Needed: the armoured front of a small hero robot, which also shuts its battery bay. Datum: x from the middle, y forward from the frame's front face, z up from the hip axes; mm.

- Frame: front face 65.6 wide, up to z = 63, with the bay's mouth in it, 53.2 wide, z = 10.3 to 29.6. Spigots 3.4 across, 1 high, with pilots for 1.7 x 6 screws, at x, z = ±16.5, 60.7 and ±30.1, 12.2. Ribs at x = ±20 to 29 reach y = 9; a servo cradle 16 wide, with the servo's ears and screws, reaches y = 14 at z = 45 to 56.
- Battery: 52 wide, z = 10.5 to 28.5, front at y = 15.9, with a soft pad before it. It must not be pressed.
- Lamp lens, fitted from behind: barrel 18.2 across at z = 37.2, flange seat y = 20.3, screws at x = ±12.5.
- Head: turns at radius 26.1 about y = -8.1, above z = 65.3.
- Shoulders: sweep radius 22 about y = -7.6, z = 53, beyond x = ±36. Hips reach y = 7 below z = 9.
- Load: 50 N backward at z = 18.
- 5,000 a year.

A push of 50 N arrives right in front of the battery. Behind the 2 mm armour there I put nine upright ribs, 1.3 mm thick and 4.6 mm apart, tied by two level ones. Their edges end in one plane at y = 16.9, 1 mm before the pack, and a smooth shelf lies under it. The skirt stands on the frame and carries the push round the bay; how far the face gives is to be tested.

ABS is moulded in one shot, with the armour's facets in one half and the hollow in the other, then sprayed gold. The side wings would be thick lumps that sink, so a slot from behind hollows each one.

The collar rises in front of the turning head, so each peak has a rebate 1.2 mm deep in its back. The top is cut open 26.2 mm wide for the neck. Screws sit in wells, and two bosses take the lens from behind.

CAD program (CadQuery, mm):

```python
"""Chest. x and z are the brief's, but y runs backward here, and the frame's front face lies at y = -5.1."""

import math
import cadquery as cq

DRAFT = 0.7
SLOPE = math.tan(math.radians(DRAFT))
WALL = 1.5
LEAD_IN = 0.3
INSIDE_R = 0.7  # where two walls meet
SHUT_OFF = 3.5  # the lean of an edge along which the mould's halves shut on each other
PILOT_D = 1.36
CLEAR_D = 1.9
WELL_D = 3.8
PILOT_DEPTH = 5.1
FLOOR_Z = -12.8
BOSS_D = 4.2
FORK = 16.3
SPIGOT_D, SPIGOT_H, SPIGOT_PLAY = 3.4, 1, 0.2  # locates a torso shell at each of its screws
BLOCK_REAR = 24
ROLL_Y = BLOCK_REAR - FORK
TORSO_X = 33
TORSO_FRONT = ROLL_Y + FLOOR_Z
SHELL_LOW = 9
SHELL_TOP = 64
SHELL_R = 3
CHEST_SCREWS = [(s * x, z) for x, z in ((16.5, 60.7), (30.1, 12.2)) for s in (-1, 1)]
BATTERY, BATTERY_AT = (52, 30, 18), (0, -6, 19.5)  # two 903048 cells
BATTERY_PAD, PAD_ROOM = (40, 14, 1.5), 1  # before, behind and above the pack, squeezed by a third
BAY_X = BATTERY[0] / 2 + 0.4
BAY_FRONT = BATTERY_AT[1] - (BATTERY[1] / 2 + PAD_ROOM)
BAY_FLOOR = BATTERY_AT[2] - BATTERY[2] / 2
GRID_RIBS, GRID_PITCH, GRID_T = 9, 4.6, 1.3  # the chest's end wall of the battery bay
HEAD_Z = 65.3
BEAD_H = 3.8
LENS_D = 18.2
LENS_Z = 37.2
LENS_SEAT = -25.4
LENS_SCREW_X = 12.5
CHEST_Y, CHEST_R, CHEST_WALL, BEVEL, PLATE_EDGE = -16.5, 300, 2, 2.4, 0.6
CHEST_CURVE = [(-16, -19.7), (-8, -21.3), (7, -25.9), (18, -29.2), (25, -30.5), (36, -31.4), (44, -30.7), (48.6, -29.6)]  # z, y
CHEST_SLOPE_END = (69, -20.2)
PANEL_CURVE = [(20, -30.4), (25, -31.3), (36, -32.2), (44, -31.5), (52, -28.5), (61, -23)]
PANEL = [(7.6, 35), (11.6, 23.6), (25.2, 40.9), (18.4, 49.8), (11.6, 54.7), (6, 57.9)]
TONGUE = [(0, -12.2, 0, -13.1, 0, -13.9), (6.3, -10.9, 8.6, -11.2, 10.6, -11.5), (10.7, -8.2, 14.3, -7.5, 17.4, -6.9)]
FLANK = [TONGUE[-1], (9.6, 0, 12.7, 0, 19.8, 0.6), (9.8, 8.4, 12.2, 7.8, 20.4, 6.4), (13.6, 16.6, 15.2, 15.2, 22, 11), (20, 21.2, 20.9, 19.6, 25, 14.6),
         (27, 26.2, 27.9, 24.8, 30.6, 20), (33, 32, 34.2, 30.9, 38, 27), (36.8, 37.8, 38.1, 37, 42, 34.6), (39.4, 43.8, 40.3, 44, 43, 44.2)]
COLLAR = [FLANK[-1], (32, 48.2, 32.1, 48.4, 32.4, 49), (29.6, 60.3, 29.8, 60.5, 30.2, 60.8), (18.2, 66.7, 18.1, 66.9, 18, 67.1),
          (17.4, 64.4, 17.3, 64.5, 17.2, 64.7), (14, 63.1, 13.9, 63.2, 13.7, 63.4), (13.2, 59.1, 13.1, 59.2, 12.9, 59.5)]
RELIEF_X, RELIEF_DEPTH, RELIEF_UNDER = (15.5, 19), 1.2, 1  # behind each peak of the collar, and under the head's rim
PLATE_ROOM = [(5.5, -9.6), (8.8, -7), (8, 2), (8.5, 9.5), (12.5, 17.5), (19, 22.6), (26, 27.4), (31.7, 32.6), (31.7, 46.2), (30.2, 47.4), (27.9, 59.2), (22.4, 62), (19.8, 62), (19.8, 57.4)]
TONGUE_ROOM = [(6.6, -10.2, 5, -9.2), (14.6, -6.2, 8, -6.6), (16.4, 3, 7.6, 3)]  # x, z at its mouth and at its floor
THROAT, THROAT_DEPTH = [(10.8, 54), (14.6, 58.2), (12, 61)], 0.6
BELLY_CURVE = [(0, -22.4), (6, -24.3), (12, -25.9), (18, -27.2), (25, -28.2), (36, -29), (42, -28.6)]
BELLY_LOWER = [(0, 5, 0, -1.4), (12, 5.8, 16, -0.3), (18.6, 7.6, 24, 1.5), (24.6, 10.6, 30, 4.8)]
BELLY_SIDE = [BELLY_LOWER[-1], (30.6, 19.6, 38.6, 16.2), (34.2, 28.6, 45, 26), (37, 37.4, 49, 36.6)]
FLANK_FACE = [(TORSO_X, CHEST_Y, 12.6), (TORSO_X, -9.5, 26), (37.6, -25.7, 36)]
BUTTRESS_H, BUTTRESS = 0.7, [(-36, 26), (-10, 26), (-6.4, 33), (-6.4, 56), (-36, 56)]  # y, z
BUTTRESS_FOOT = [*FLANK_FACE[1:], (36.4, -9.5, 36)]
BUTTRESS_TOP = [(33.6, -7.4, 31.4), (TORSO_X, CHEST_Y, 48), (39.8, -27.6, 43.8)]
WING_CORE, WING_FLOOR = [(0, 32.6), (2.2, 37), (2.2, 44.6), (0, 46.2)], -25.6  # hollows each wing from behind, beside the skirt
WING_LIP = (-8.6, -15.4, -20, -17.3)  # y at each corner of that hollow, where its lip ends in a square land


def across_y(y):
    """The workplane at y whose sketch coordinates are x and z; it faces forward."""
    return cq.Workplane("XZ", origin=(0, y, 0))


def both_sides(half):
    """A closed outline from its half at positive x."""
    return [*half, *[(-x, *rest) for x, *rest in reversed(half) if x]]


def outline(points):
    """A polygon; a third number rounds that corner."""
    face = cq.Face.makeFromWires(cq.Wire.makePolygon([cq.Vector(*p[:2]) for p in points], close=True))
    for x, y, radius in (p for p in points if len(p) > 2):
        corner = min(face.Vertices(), key=lambda v: math.dist(v.toTuple(), (x, y, 0)))
        face = face.fillet2D(radius, [corner])
    return face.outerWire()


def patch(x0, x1, y0, y1, radius=0):
    corners = [(x0, y0), (x1, y0), (x1, y1), (x0, y1)]
    return [(*c, radius) for c in corners] if radius else corners


def drafted(points, y, depth, taper=DRAFT):
    """A prism that narrows from its outline at y, forward or, with a negative depth, backward."""
    near = outline(points)
    far = near.offset2D(-abs(depth) * math.tan(math.radians(taper)), "intersection")[0].translate(cq.Vector(0, 0, depth))
    prism = cq.Solid.makeLoft([near, far], True)
    return cq.Workplane(obj=prism.moved(cq.Plane.named("XZ", (0, y, 0)).location))


def drafted_discs(places, d, y, depth):
    """Round pins that narrow from y, forward or, with a negative depth, backward."""
    length, ahead = abs(depth), cq.Vector(0, -math.copysign(1, depth), 0)
    pins = [cq.Solid.makeCone(d / 2, d / 2 - length * SLOPE, length, cq.Vector(x, y, z), ahead) for x, z in places]
    return cq.Workplane(obj=cq.Compound.makeCompound(pins))


def turned(profile):
    """Revolves (radius, height) points about the lens's axis."""
    section = cq.Plane((0, LENS_SEAT, LENS_Z), (1, 0, 0), (0, 0, -1))
    return cq.Workplane(section).polyline(profile).close().revolve(360, (0, 0), (0, 1))


def chest_face(curve, back=0, slope_end=None):
    """All that lies behind a face with this curve down its middle."""
    points = [(y + back, z) for z, y in curve]
    profile = cq.Workplane("YZ").spline(points)
    top = points[-1][1]
    if slope_end:
        top = slope_end[0]
        profile = profile.lineTo(slope_end[1] + back, top)
    axis_y = CHEST_R + min(y for z, y in curve)
    return (
        profile.lineTo(0, top).lineTo(0, points[0][1]).close()
        .revolve(20, (axis_y, 0), (axis_y, 1))
        .rotate((0, axis_y, 0), (0, axis_y, 1), -10)
    )


def face_y(x, z, rows=(*CHEST_CURVE, CHEST_SLOPE_END)):
    (z0, y0), (z1, y1) = next(pair for pair in zip(rows, rows[1:]) if z <= pair[1][0])
    return y0 + (y1 - y0) * (z - z0) / (z1 - z0) + x * x / (2 * CHEST_R)


def curve(points):
    return cq.Edge.makeSpline(points, parameters=list(range(len(points))))


def rim(low, side, top, column, depth):
    """A closed rim through rows of the armour: one curve across its low end, one up each side, and straight lines round its top."""
    def at(row, s):
        return cq.Vector(s * row[column], depth(*row[:2]), row[column + 1])
    across = [at(r, -1) for r in low[:0:-1]] + [at(r, 1) for r in low]
    corners = [at(r, 1) for r in top] + [at(r, -1) for r in top[::-1]]
    return cq.Wire.assembleEdges([
        curve(across),
        curve([at(r, 1) for r in side]),
        *[cq.Edge.makeLine(a, b) for a, b in zip(corners, corners[1:])],
        curve([at(r, -1) for r in side[::-1]]),
    ])


def breast_plate():
    """The Y-shaped plate, with its bevel."""
    rims = [(4, lambda x, z: CHEST_Y), (4, lambda x, z: CHEST_Y - PLATE_EDGE), (2, lambda x, z: face_y(x, z) + BEVEL), (0, lambda x, z: face_y(x, z) - 0.2), (0, lambda x, z: -40)]
    body = cq.Solid.makeLoft([rim(TONGUE, FLANK, COLLAR, *r) for r in rims], True)
    return cq.Workplane(obj=body).intersect(chest_face(CHEST_CURVE, 0, CHEST_SLOPE_END))


def belly(inset=0):
    """The belly's facets and front, or a body that lies inset within them."""
    back = inset * math.sqrt(2)
    rims = [(2, lambda x, z: CHEST_Y + back), (0, lambda x, z: face_y(x, z, BELLY_CURVE) + inset - 0.4), (0, lambda x, z: -40)]
    body = cq.Solid.makeLoft([rim(BELLY_LOWER, BELLY_SIDE, BELLY_SIDE[-1:], *r) for r in rims], True)
    return cq.Workplane(obj=body).intersect(chest_face(BELLY_CURVE, inset))


def chest_room(wall):
    """The hollow of the armour; it begins behind the skirt's inside corner, so that the battery's shelf is smooth."""
    mouth = CHEST_Y + WALL + INSIDE_R + 0.3
    tongue = cq.Solid.makeLoft([
        outline(both_sides([row[k:k + 2] for row in TONGUE_ROOM])).moved(cq.Plane.named("XZ", (0, y, 0)).location)
        for k, y in ((0, CHEST_Y + 0.5), (2, CHEST_Y - 6))
    ], True)
    low, high = BAY_X, TORSO_X - WALL - 0.1
    return (
        drafted(both_sides(PLATE_ROOM), mouth, 18)
        .union(cq.Workplane(obj=tongue))
        .intersect(chest_face(CHEST_CURVE, wall, CHEST_SLOPE_END))
        .union(belly(wall))
        .intersect(drafted(both_sides([(low, -20), (low, 16), (high, 16, 1), (high, SHELL_TOP)]), mouth - 0.1, 20))
    )


def facet(points, out=0):
    """All that lies outside the plane through three points on the left side."""
    a, b, c = map(cq.Vector, points)
    normal = (b - a).cross(c - a).normalized()
    if normal.x < 0:
        normal = normal * -1
    return cq.Workplane(cq.Plane(a + normal * out, b - a, normal)).rect(300, 300).extrude(100)


def flank():
    """What the armour keeps on its left side: all within the flank, and the buttress."""
    root = cq.Workplane("YZ", origin=(TORSO_X - 0.6, 0, 0))
    buttress = root.polyline(BUTTRESS).close().extrude(15).cut(facet(FLANK_FACE, BUTTRESS_H)).cut(facet(BUTTRESS_FOOT))
    side = root.polyline(patch(-36, -6.8, -10, 56)).close().extrude(15).cut(facet(FLANK_FACE))
    return buttress.union(side).cut(facet(BUTTRESS_TOP))


def beside_flanks():
    """What lies outside both flanks, in front of the armour's plane."""
    x, front = TORSO_X + 0.1, -33
    return (
        cq.Workplane("XY", origin=(0, 0, -5))
        .polyline([(x, CHEST_Y), (x + 1.2, front), (52, front), (54, CHEST_Y)]).close()
        .extrude(SHELL_TOP)
        .cut(flank())
        .mirror("YZ", union=True)
    )


def wing_cores():
    """The slot in each wing, and the room behind its lip."""
    skirt, depth = TORSO_X - (TORSO_FRONT - CHEST_Y) * SLOPE, TORSO_FRONT - WING_FLOOR
    lip = [(y, z) for y, (_, z) in zip(WING_LIP, WING_CORE)]
    low, high = lip[0][1], lip[-1][1]
    behind_lip = (
        cq.Workplane("YZ")
        .polyline([*lip, (TORSO_FRONT, high), (TORSO_FRONT, low)]).close()
        .extrude(2 * TORSO_X, both=True)
    )
    return (
        drafted(patch(skirt, skirt + 4, low, high), TORSO_FRONT, depth)
        .intersect(behind_lip)
        .union(drafted([(skirt + x, z) for x, z in WING_CORE], TORSO_FRONT, depth))
        .mirror("YZ", union=True)
    )


def collar_reliefs():
    """A rebate behind each peak of the collar, in which the head's bead turns freely."""
    relief = patch(*RELIEF_X, HEAD_Z - RELIEF_UNDER, HEAD_Z + BEAD_H)
    return drafted(relief, CHEST_Y, RELIEF_DEPTH, SHUT_OFF).mirror("YZ", union=True)


def battery_stop():
    """The floor under the pack, and a grid of ribs whose edges lie in one plane before the front pad."""
    depth = 9
    front = BAY_FRONT - depth
    floor, top = BAY_FLOOR - 0.2, BATTERY_AT[2] + BATTERY_PAD[1] / 2
    half = (GRID_RIBS - 1) * GRID_PITCH / 2
    reach = TORSO_FRONT - BAY_FRONT + depth
    stop = drafted(patch(-BAY_X - 2, BAY_X + 2, SHELL_LOW - (reach + CHEST_Y - TORSO_FRONT) * SLOPE, floor + reach * SLOPE), front, -reach)
    for k in range(GRID_RIBS):
        x = k * GRID_PITCH - half
        stop = stop.union(drafted(patch(x - GRID_T / 2, x + GRID_T / 2, floor - 0.5, top - 0.8), front, -depth))
    for z in (BATTERY_AT[2] - 2, top - 1.6):
        stop = stop.union(drafted(patch(-half, half, z - GRID_T / 2, z + GRID_T / 2), front, -depth))
    return stop


def make_chest():
    skirt = TORSO_FRONT - CHEST_Y
    throat = drafted(both_sides(THROAT), -30, -8, 2).cut(chest_face(CHEST_CURVE, THROAT_DEPTH, CHEST_SLOPE_END))
    panel = drafted(both_sides(PANEL), -23, 11, 2).intersect(chest_face(PANEL_CURVE))
    chest = breast_plate().cut(throat).union(panel).union(belly()).cut(beside_flanks())

    # the flanks run on behind the armour's plane
    flanks = (
        across_y(CHEST_Y)
        .polyline(patch(0, 2 * TORSO_X, SHELL_LOW + SHELL_R + 0.2, SHELL_TOP)).close()
        .extrude(-skirt)
        .intersect(flank())
        .mirror("YZ", union=True)
    )
    chest = chest.union(flanks).cut(wing_cores()).cut(collar_reliefs())
    chest = chest.union(drafted(patch(-TORSO_X, TORSO_X, SHELL_LOW, SHELL_TOP, SHELL_R), CHEST_Y, -skirt))

    (x1, z1), z2, x, top = CHEST_SCREWS[1], CHEST_SCREWS[3][1], TORSO_X - WALL + 0.1, SHELL_TOP - WALL
    hollow = [(27.1, BAY_FLOOR - 0.2, 0.9), (27.1, z2 + 3.1, 2.4), (x, z2 + 3.1, 1), (x, top, WALL), (x1 + 3, top, 0.9),
              (x1 + 3, z1 - 3.1, 2.8), (x1 - 3.1, z1 - 3.1, 2.8), (x1 - 3.1, SHELL_TOP + 2)]
    chest = chest.cut(drafted(both_sides(hollow), TORSO_FRONT, skirt - WALL).faces("<Y").edges().fillet(INSIDE_R))
    neck = across_y(CHEST_Y).polyline(patch(-13.1, 13.1, z1 - 6, SHELL_TOP + 1)).close().extrude(-2 * WALL)
    chest = chest.cut(neck)
    chest = chest.cut(chest_room(CHEST_WALL).cut(battery_stop()))

    # screw wells, then counterbores and screw holes from behind
    chest = chest.cut(drafted_discs(CHEST_SCREWS, WELL_D + 0.2, -28, -28 - TORSO_FRONT + WALL + SPIGOT_H))
    chest = chest.cut(drafted_discs(CHEST_SCREWS[2:], WELL_D + 1.2, -28, -28 - CHEST_Y + 0.3))
    back = across_y(TORSO_FRONT)
    chest = chest.cut(back.pushPoints(CHEST_SCREWS).circle((SPIGOT_D + SPIGOT_PLAY) / 2).extrude(SPIGOT_H + 0.1))
    chest = chest.cut(back.pushPoints(CHEST_SCREWS).circle(CLEAR_D / 2).extrude(SPIGOT_H + WALL))

    # the lens's rim, seat and screw bosses
    r = LENS_D / 2 + 0.1
    chest = chest.union(turned([(0, 4), (r + 1.2, 4), (r + 1.2, 5), (r + 1, 7.1), (0, 7.1)]).faces("<Y").edges().fillet(0.3))
    chest = chest.cut(turned([(0, 0), (r + LEAD_IN, 0), (r, 4.3), (r, 8), (0, 8)]))
    bosses = [(s * LENS_SCREW_X, LENS_Z) for s in (-1, 1)]
    chest = chest.union(drafted_discs(bosses, BOSS_D, LENS_SEAT - 5, -5))
    return chest.cut(drafted_discs(bosses, PILOT_D + PILOT_DEPTH * SLOPE, LENS_SEAT, PILOT_DEPTH))


result = make_chest()
```
